Drives a round belt from a small brushless motor in a laboratory shaker.

- Datum: the motor's mounting face; distances run along the shaft.
- Shaft: 5 mm, ending at 20 mm. A flat 0.5 mm deep covers the last 17 mm.
- A bracket sheet fills the first 2 mm.
- Belt: 3 mm round polyurethane, its middle at 9 mm. The driven pulley has a 75 mm pitch diameter and must turn at a third of the motor's speed.
- Motor: 15 W at 4,500 rpm, so 32 mN m.
- The pulley must come off for service, with its screw reached from the side and below the belt.
- Quantity: 1,500 a year.

One third of 75 mm gives a 25 mm pitch diameter. The driving pull is then 32 / 12.5 = 2.6 N, so strength decides little and aluminium 6061 turns quickly without needing a coating.

The rim is 28 mm across and 7 mm thick, with the groove in its middle. That puts its face 3.5 mm below the bracket. The groove is as deep as the belt is thick, so the belt can't climb out easily.

A set screw in the rim would cut into the groove, so a 13 mm hub carries it, 6.5 mm further along the shaft than the belt. From the shaft's flat to the hub's surface is 4.5 mm, which hides a 4 mm long M3 screw completely. The whole pulley is 13 mm long and ends 1.5 mm before the shaft does. Bore and groove are turned in one chucking so that the belt runs true.

CAD program (OpenSCAD, mm):

```openscad
// Motor pulley, drawn upside down: in the shaker the shaft points down.
// z = 0 is the rim's face toward the motor, 5.5 mm from the motor's mounting face;
// z runs along the shaft toward its free end.

$fn = 96;

BELT_D = 3;
PITCH_SMALL = 25;
GROOVE_Z = 3.5;
SMALL_T = 7;
SMALL_HUB = 13;
SMALL_TOP = 13;
SMALL_SCREW_Z = 10;
MOTOR_SHAFT = 5;
eps = 0.01;

// A pulley for the round belt, with its hub on top.
module sheave(pitch, thick, hub, top, bore) {
    difference() {
        union() {
            cylinder(h = thick, d = pitch + BELT_D);
            cylinder(h = top, d = hub);
        }
        rotate_extrude()
            hull()
                for (x = [pitch / 2, pitch / 2 + 2 * BELT_D])
                    translate([x, GROOVE_Z]) circle(d = BELT_D);
        translate([0, 0, -eps]) cylinder(h = top + 2 * eps, d = bore);
    }
}

difference() {
    sheave(PITCH_SMALL, SMALL_T, SMALL_HUB, SMALL_TOP, MOTOR_SHAFT);
    translate([0, 0, SMALL_SCREW_Z])
        rotate([90, 0, 0])
            cylinder(h = SMALL_HUB, r = 1.5);
}
```
